Staff lean on the sloping top of a robot cabinet, a 3 mm ABS cover, and its sides need a prop so that a hand's 200 N goes down to the steel deck. Deck and cover are parallel there and 99 mm apart; the prop is fixed to the cover only, since both lift off together for service, and it stands 116 mm from the deck's centre line, where the deck ends at 125 mm. The cover has rows of 4 mm vents there: one lies wholly over the prop's end, and three more overlap its rim. We use 400 props a year, indoors.

The prop sees only compression, so a plain rod will do. I use ABS because it bonds well to an ABS cover and expands with it. Through the four vents over the prop's end, though, adhesive could come up and mark the visible top. I therefore ask the cover's designer to leave these four out of the 60 on each side, so that the whole end bonds to solid sheet. The nearest of the 56 that stay is then 4 mm clear of the prop's rim. The rod is 12 mm thick and is sawn to 99 mm, with no further work.

If one prop takes the whole 200 N, the stress is 200 / 113 = 1.8 MPa. Buckling would need about 2.2 kN with both ends free to turn. At 116 mm from the centre line the rod ends 3 mm inside the deck's edge, so its foot bears fully. The lower end stays loose and simply lifts off with the cover.

CAD program (FreeCAD, mm):

```python
"""Cover pillar. Carries a leaning hand down to the deck."""

import FreeCAD as App
import Part
from FreeCAD import Vector

J2_UP = 81
J2_ABOVE_DECK = 220
FOOT_HIGH = J2_ABOVE_DECK - J2_UP
SHELL_WALL = 3
TOP_LEVEL = -37

LEG_D, PILLAR_LONG = 12, FOOT_HIGH + TOP_LEVEL - SHELL_WALL

pillar = Part.makeCylinder(LEG_D / 2, PILLAR_LONG, Vector(0, 0, 0))

result = pillar
Part.show(result)
```
